In the first stage of a planetary gearbox, three planet gears run on needle bearings. Each needs an axle fixed in the planet carrier.

- Carrier: 10 mm thick, with a reamed 22 mm hole. Its face is the datum.
- On that face lies a thrust washer, 25 × 42 × 1 mm, then the gear with its bearing: 25 mm across the needles, 12 mm wide. The gear needs about 0.4 mm of end play.
- A thrust plate, 4 mm thick, closes the stack. An M5 × 12 countersunk screw fixes it to each axle.
- The needles run straight on the axle, with no inner ring.
- Load: 4.4 kN sideways at the middle of the bearing, at the peak.
- Gear oil. Nothing may stand out behind the carrier.
- 1,800 a year.

Needles on a bare axle ask for a hard, ground surface, while the core should stay tough under shock. Case-hardened 16MnCr5 gives both.

The pin has two diameters. The foot, 22.04 mm, is pressed into the carrier and stops 0.5 mm short of its back. The race is ground to 24.97 mm. The step between them, about 1.5 mm wide, sits on the carrier's face and sets the pin's height without a gauge.

The race is 13.4 mm long: 1 mm of washer, 12 mm of gear and 0.4 mm of play. The thrust plate can be screwed down hard on it and the gear stays free.

At the carrier's face the bending is 4,400 N × 7.2 mm / 1,045 mm³ = 30 MPa, so the pin has plenty in hand. The M5 thread is 10 mm deep, and the screw uses 8 mm of it.

The model, in CadQuery:

```python
"""First pin. z = 0 is the carrier's face."""

from math import radians, tan
import cadquery as cq

DRILL_POINT, LEAD_IN = 118, 0.5
PRESS = 0.04
M5 = (5, 0.8)

HK2512, PLANET_WASHER, PLANET_PLAY, PIN_SEAT = (25, 32, 12), (25, 42, 1), 0.2, 22  # DIN 618
CARRIER_1_T = 10
PIN_1_LENGTH = PLANET_WASHER[2] + HK2512[2] + 2 * PLANET_PLAY


def tapped(top, thread, depth):
    """What the drill and tap take away, down from z = top; the drill goes three pitches deeper than the thread.

    Threads are plain, at the major diameter."""
    major, pitch = thread
    r, drill_r = major / 2, round((major - pitch) * 20) / 40
    end = top - depth - 3 * pitch
    return (
        cq.Workplane("XZ")
        .polyline([
            (0, top),
            (r + LEAD_IN, top),
            (r, top - LEAD_IN),
            (r, top - depth),
            (drill_r, top - depth),
            (drill_r, end),
            (0, end - drill_r / tan(radians(DRILL_POINT / 2))),
        ])
        .close()
        .revolve(360, (0, 0), (0, 1))
    )


PIN_RACE, PIN_FOOT = HK2512[0] - 0.03, LEAD_IN - CARRIER_1_T

seat = (
    cq.Workplane("XY", origin=(0, 0, PIN_FOOT))
    .circle((PIN_SEAT + PRESS) / 2)
    .extrude(-PIN_FOOT)
    .faces("<Z").edges().chamfer(LEAD_IN)
)
race = (
    cq.Workplane("XY")
    .circle(PIN_RACE / 2)
    .extrude(PIN_1_LENGTH)
    .faces(">Z").edges().chamfer(LEAD_IN)
)

result = seat.union(race).cut(tapped(PIN_1_LENGTH, M5, 10))
```
